The forearm of a welding robot is rolled by a frameless 200 W motor built round a hollow shaft, behind a strain wave reducer. This part holds the stator and the front bearing true to the reducer.

Distances run back from the reducer's rear face.
- Reducer: register 56 mm, 2.5 mm deep; four M4 threads on a 68 mm circle.
- Seal on the shaft: 40 mm outside, 4 mm wide, ahead of the bearing.
- Bearing: 42 mm outside, from 4 to 11 mm.
- Stator: 60 mm outside, from 18 to 38 mm, bonded in. Its end turns are 57 mm across and reach 6 mm further each way.
- Rear shield: a 60 mm spigot, 3 mm long, whose flange seats at 49 mm.
- The whole drive goes in through a 78 mm bore.
- 300 a year.

Air gap and bearing life depend on one common axis, so the part is turned, with the stator's and bearing's seats bored in one chucking. 6061 carries the stator's heat outward and is light so far out on the arm.

The outside is 77 mm, which passes the 78 mm bore with 0.5 mm a side. A 55.98 mm spigot, 2 mm long, centres the housing in the reducer. Behind it follow the 40 mm seal seat, a thin web, the 42 mm bearing seat and the 60.04 mm stator seat.

Between bearing and stator the bore is 58 mm. That makes a ledge for the stator at 18 mm and keeps 0.5 mm round the end turns. The stator's seat runs on to the rear and takes the shield's spigot too.

Four 4.5 mm holes run the full 49 mm through the wall, so the same long M4 screws hold shield and housing to the reducer. They leave 1.7 mm of wall inside and 2.25 mm outside.

The model, in CadQuery:

```python
"""J4 motor housing."""

import math
import cadquery as cq

CLEAR = {3: 3.4, 4: 4.5, 5: 5.5, 6: 6.6, 8: 9, 10: 11, 12: 13.5, 14: 15.5}
LEAD = 0.5
PLAY = 0.04  # round a pilot that slides into a turned or bored seat
SEAT_PLAY = 0.02


def polar(r, angle):
    return r * math.cos(math.radians(angle)), r * math.sin(math.radians(angle))


def ring(d, count, start=0):
    return [polar(d / 2, start + 360 * k / count) for k in range(count)]


WAVE_REGISTER = (56, 2.5)
WAVE_REAR_HOLES = ring(68, 4, 45)
MOTOR_SEAL = (30, 40, 4)
DRIVE_BEARING = (30, 42, 7)
STATOR = (37, 60, 20)
STATOR_Z = 18
DRIVE_D = 77
DRIVE_L = 49
DRIVE_SPIGOT = 2
WEB_BORE = 37
DRIVE_BEARING_Z = 4
DRIVE_FLOOR = DRIVE_BEARING_Z + DRIVE_BEARING[2]
MOTOR_SEAL_Z = MOTOR_SEAL[2] - DRIVE_SPIGOT + 0.5
DRIVE_SPIGOT_R = (WAVE_REGISTER[0] - SEAT_PLAY) / 2
STATOR_SEAT_R = (STATOR[1] + PLAY) / 2
J4_HOUSING = [
    (WEB_BORE / 2, MOTOR_SEAL_Z),
    (MOTOR_SEAL[1] / 2, MOTOR_SEAL_Z),
    (MOTOR_SEAL[1] / 2, -DRIVE_SPIGOT, LEAD),
    (DRIVE_SPIGOT_R, -DRIVE_SPIGOT, LEAD),
    (DRIVE_SPIGOT_R, 0),
    (DRIVE_D / 2, 0, LEAD),
    (DRIVE_D / 2, DRIVE_L, LEAD),
    (STATOR_SEAT_R, DRIVE_L, LEAD),
    (STATOR_SEAT_R, STATOR_Z),
    (STATOR[1] / 2 - 1, STATOR_Z),
    (STATOR[1] / 2 - 1, DRIVE_FLOOR),
    (DRIVE_BEARING[1] / 2, DRIVE_FLOOR, LEAD),
    (DRIVE_BEARING[1] / 2, DRIVE_BEARING_Z),
    (WEB_BORE / 2, DRIVE_BEARING_Z),
]


def outline(points):
    """The corners of a turned outline; a third number chamfers its corner."""
    out = []
    for before, (r, z, *edge), after in zip(points[-1:] + points[:-1], points, points[1:] + points[:1]):
        for other in (before, after) if edge else ():
            step = edge[0] / math.hypot(other[0] - r, other[1] - z)
            out.append((r + (other[0] - r) * step, z + (other[1] - z) * step))
        out += [] if edge else [(r, z)]
    return out


def turned(points):
    """Revolves a (radius, height) outline about the Z axis."""
    return cq.Workplane("XZ").polyline(outline(points)).close().revolve(360, (0, 0, 0), (0, 1, 0))


result = (
    turned(J4_HOUSING)
    .copyWorkplane(cq.Workplane("XY", origin=(0, 0, DRIVE_L)))
    .pushPoints(WAVE_REAR_HOLES)
    .hole(CLEAR[4], DRIVE_L)
)
```
